We need the seal between the electronics tub of a robotic mower and its lid, good for hosing to IPX5. The tub's rim is 2.6 mm wide. With x across from the centreline and y to the rear of the front axle, the rim's middle runs through corners at (±72, −8), (±104, 66), (±104, 400) and (±62, 460) mm, each rounded to 22 mm. The lid has a groove over the rim, 4.2 mm wide just below its roof, and the roof stops 2.7 mm above the rim. Fifteen screws, all outside the rim and up to 110 mm apart, pull the lid down. The seal must stay in the upturned lid while it is fitted by hand, and survive the lid being opened for repairs. Yearly need: 30,000.

With screws up to 110 mm apart, a stiff rubber cord would bow the plastic lid between them. Soft closed-cell EPDM foam follows an uneven rim at low force and doesn't soak up water.

The thickness comes from the gap. A 4 mm foam squeezed to 2.7 mm loses (4 − 2.7) / 4 = 33 %, enough to take up some warp in both mouldings without crushing the foam flat.

I make the band 4.6 mm wide, 0.4 mm more than the groove. The groove then grips it and it stays put when the lid is turned over, without glue. Held to 4.2 mm there, it still covers the 2.6 mm rim with 0.8 mm to spare on each side.

It is die-cut in one piece, about 213 × 473 mm, so there is no joint to leak. The middle of the sheet is waste unless smaller seals are cut from it. Whether it holds against a jet midway between screws must be tested.

The part in OpenSCAD (millimetres):

```openscad
// Lid seal.

$fn = 96;

eps = 0.01;

TUB = [[72, -8], [104, 66], [104, 400], [62, 460]];
TUB_R = 22;
SEAL = [4.6, 4];  // width, height

// A whole outline from its left half.
function both_sides(half) = concat(
    half,
    [for (i = [len(half) - 1 : -1 : 0]) if (half[i][0] != 0) [-half[i][0], half[i][1]]]
);

// A convex polygon with rounded corners, offset outward by grow.
module outline(corners, r, grow = 0) {
    offset(r = r + grow)
        offset(delta = -r)
            polygon(corners);
}

difference() {
    linear_extrude(height = SEAL[1])
        outline(both_sides(TUB), TUB_R, SEAL[0] / 2);
    translate([0, 0, -eps])
        linear_extrude(height = SEAL[1] + 2 * eps)
            outline(both_sides(TUB), TUB_R, -SEAL[0] / 2);
}
```
